- Left rear-leaning leg of a folding luggage rack with two crossed frames. 5,000 a year.
- Datum: the pivot axis, 272 mm above the floor. The leg leans 39° from plumb.
- Pivot: an M6 blind rivet nut, 9 mm body, 11 mm deep, grip 0.5 to 3 mm, set from the inboard side. The outboard face is on show.
- Top: a plumb 40 × 20 mm tube is welded on; the centre lines meet 336 mm up the leg.
- Level 30 × 15 mm flat-oval bars are welded to the inboard face, centred 324 mm above and 241 mm below the pivot, measured along the leg.
- Bottom: a push-in foot, made to suit, with a 3 mm sole flat on the floor.
- Loads at 75 kg on the rack: 41 N m at the pivot, and an estimated 26 N m from the upper bar's end.
- Wet cases and cleaning agents.

The upright sets the outline, so I take 40 × 20 mm tube with the long side in the plane of bending. Polished 304 stainless stands the wet and welds well. Bending at the pivot is 41 N m / 1,380 mm³, or 30 MPa, so it doesn't set the wall. The bar's end moment on the flat face does: I estimate that 1.2 mm bears about 31 N m, to be tested.

The foot end is cut at 39°, parallel to the floor, 346 mm from the pivot on the centre line. The top is cut at 19.5°, half the bend, so that both tubes present the same outline to the weld. Both are plane saw cuts.

The nut's 9 mm hole goes through the inboard wall only, which leaves the outer face whole. It is drilled in a jig, on the neutral axis. The nut brings the thread that a 1.2 mm wall can't hold.

The part in CadQuery (millimetres):

```python
"""Left outer leg."""

from math import cos, radians, tan
import cadquery as cq

LEG_W, LEG_T, LEG_R, WALL = 40, 20, 2, 1.2  # the wall bears the bars' end moments
PIVOT_Z = 272
LEAN = 39  # of the legs, from plumb
KNEE_MITRE = LEAN / 2
OUTER_UP = 336
SOLE = 3
NUT_D = 9
LEG_DOWN = (PIVOT_Z - SOLE) / cos(radians(LEAN))


def mitre(z, angle):
    """The ends, as (y, z), of a slanted cut across a leg tube."""
    rise = LEG_W * tan(radians(angle))
    return [(-LEG_W, z - rise), (LEG_W, z + rise)]


def leg_tube(low, high):
    """Leg tube along z between two cuts, each (z, angle)."""
    base = cq.Workplane("XY", origin=(0, 0, low[0] - LEG_W))
    length = high[0] - low[0] + 2 * LEG_W
    outer = base.rect(LEG_T, LEG_W).extrude(length).edges("|Z").fillet(LEG_R)
    bore = (
        base.rect(LEG_T - 2 * WALL, LEG_W - 2 * WALL)
        .extrude(length)
        .edges("|Z")
        .fillet(LEG_R - WALL)
    )
    span = (
        cq.Workplane("YZ")
        .polyline(mitre(*low) + mitre(*high)[::-1])
        .close()
        .extrude(LEG_T, both=True)
    )
    return outer.cut(bore).intersect(span)


OUTER_CUTS = (-LEG_DOWN, LEAN), (OUTER_UP, KNEE_MITRE)
side = -1

# seat of the M6 rivet nut, in the inboard wall only
nut_seat = cq.Workplane("YZ").circle(NUT_D / 2).extrude(-side * LEG_T)

result = leg_tube(*OUTER_CUTS).cut(nut_seat)
```
